Needed: a side cover for a robot's forearm, the same on both sides, 800 a year. It is the part that users touch and bump most, and the customer wants it blue.

Measure from the wrist's bending axis, x toward the elbow. The casting's face is round about that axis with a radius of 42 mm, runs back between edges at ±42 mm, and ends in a curve, from x = 158 mm at the edges to 179 mm in the middle. M3 threads: (22, ±37), (127, ±37) and (171, 0) mm. A gasket takes 1.0 mm when pressed.

On one side a belt and two pulleys stand 16 mm above the face, within 14 mm of the middle line, from x = −14 to 116 mm. Wires on the other side stand lower.

It sees dust and splashes, and is removed with a hex key.

The belt drive needs 16 along a narrow strip and much less beside it. So the cover is 20 high only in a flat band, 34 wide, and falls away from there in facets toward both edges and both ends. With a wall of 2.5 and the gasket, 18.5 is free over the belt, 2.5 more than it takes. The lower edges keep the forearm slim where it works near other things.

The sides lean 14°, so the part leaves the mould easily, and edges of radius 4 are kind to hands. It is 216 long and 83 wide, 0.6 inside the casting's long edges.

It is injection moulded in blue ABS, so a scratch doesn't show another colour. The shape is symmetrical about its middle line, so one mould does both sides.

The M3 screws sit in open pockets at the rim, over floors of 3. Pressed-in steel sleeves take their force and set the gasket's squeeze.

CAD program (FreeCAD, mm):

```python
"""Forearm cover; z = 0 on its rim, which the gasket holds 1.0 above the casting's face."""

import math
import FreeCAD as App
import Part
from FreeCAD import Vector

DRAFT = math.tan(math.radians(1))  # the screw pockets' walls lean by twice this
LIMITER = {3: (3.2, 4.2), 4: (4.3, 5.5)}
HEAD = {3: 5.5, 4: 7, 5: 8.5, 8: 13}
FORE_R = 42
BLADE_END, BLADE_KNEE = 175, 157
FORE_SCREWS = [(22, 37), (127, 37), (171, 0), (127, -37), (22, -37)]
COVER_WALL, COVER_SEAT = 2.5, 3
GATE_W, GATE_H = 4, 1.5  # a flat on the rim, where the gate is cut off
BLADE_H = 20
COVER_BLEND = 4


def line(a, b):
    return Part.LineSegment(a, b).toShape()


def arc(a, b, c):
    return Part.Arc(a, b, c).toShape()


def notch(r, slope, z0, z1):
    """A round-ended slot that runs out along +x, of radius r at the screw's seat."""
    def section(z):
        s = r + slope * (z - COVER_SEAT)
        a, b = Vector(0, s, z), Vector(0, -s, z)
        c, d = Vector(12 + s, -s, z), Vector(12 + s, s, z)
        return Part.Wire([arc(a, Vector(-s, 0, z), b), line(b, c), line(c, d), line(d, a)])
    return Part.makeLoft([section(z0), section(z1)], True, True)


def pocketed_cover(outer, room, screws, ways, m, round_head=0.6):
    """Outside and inside of a cover whose screws sit in pockets at its rim."""
    places = [App.Placement(Vector(x, y, 0), App.Rotation(Vector(0, 0, 1), way))
              for (x, y), way in zip(screws, ways)]
    r = HEAD[m] / 2 + round_head

    # The middle of the cover's lower rim
    rim = FORE_R - 0.6
    x, y = round((BLADE_END - rim) / 2), -rim
    gate = Part.makeBox(GATE_W, 1.1, GATE_H, Vector(x - GATE_W / 2, y - 0.1, 0))
    outside = outer.fuse(gate).removeSplitter()

    pocket = notch(r, 2 * DRAFT, COVER_SEAT, 25)
    hole = Part.makeCylinder((LIMITER[m][1] - 0.08) / 2, COVER_SEAT + 2, Vector(0, 0, -1))
    boss = notch(r + 2, 2 * DRAFT, -2, 25)
    inside = room
    for p in places:
        outside = outside.cut(pocket.transformed(p.toMatrix()))
        outside = outside.cut(hole.transformed(p.toMatrix()))
        inside = inside.cut(boss.transformed(p.toMatrix()))
    return outside, inside


def blade(inset, lean=0, z=0):
    """Outline of a forearm cover, drawn in by lean at height z."""
    r, knee, end = FORE_R - 0.6 - inset, BLADE_KNEE - inset / 2, BLADE_END - inset
    corner = 18 - inset
    rise = end - knee
    end_r = (r**2 + rise**2) / (2 * rise)
    end_x = end - end_r

    # Centre of the corner's round, which touches the side and the end's arc
    cy = r - corner
    cx = end_x + math.sqrt((end_r - corner)**2 - cy**2)
    angle = math.atan2(cy, cx - end_x)
    middle = (angle + math.pi / 2) / 2

    r, corner, end_r = r - lean, corner - lean, end_r - lean
    tx, ty = end_x + end_r * math.cos(angle), end_r * math.sin(angle)
    mx, my = cx + corner * math.cos(middle), cy + corner * math.sin(middle)
    return Part.Wire([
        line(Vector(0, -r, z), Vector(cx, -r, z)),
        arc(Vector(cx, -r, z), Vector(mx, -my, z), Vector(tx, -ty, z)),
        arc(Vector(tx, -ty, z), Vector(end_x + end_r, 0, z), Vector(tx, ty, z)),
        arc(Vector(tx, ty, z), Vector(mx, my, z), Vector(cx, r, z)),
        line(Vector(cx, r, z), Vector(0, r, z)),
        arc(Vector(0, r, z), Vector(-r, 0, z), Vector(0, -r, z)),
    ])


def blade_dome(wall):
    """A flat band along the middle, with a facet toward each edge and end."""
    h = BLADE_H - wall
    dome = Part.makeLoft([blade(wall), blade(wall, h * math.tan(math.radians(14)), h)], True, True)
    for at, way in (((0, 17), (0, 0.46)), ((0, -17), (0, -0.46)), ((-14, 0), (-0.42, 0)), ((158, 0), (0.6, 0))):
        normal = Vector(*way, 1).normalize()
        base = Vector(*at, BLADE_H) - normal * wall
        dome = dome.cut(Part.makeCylinder(300, 100, base, normal))
    dome = dome.Solids[0]
    edges = [e for e in dome.Edges if all(v.Z > 1 for v in e.Vertexes)]
    return dome.makeFillet(COVER_BLEND - wall, edges)


outside, inside = pocketed_cover(blade_dome(0), blade_dome(COVER_WALL), FORE_SCREWS, (90, 90, 0, 270, 270), 3)
result = outside.cut(inside).removeSplitter()
Part.show(result)
```
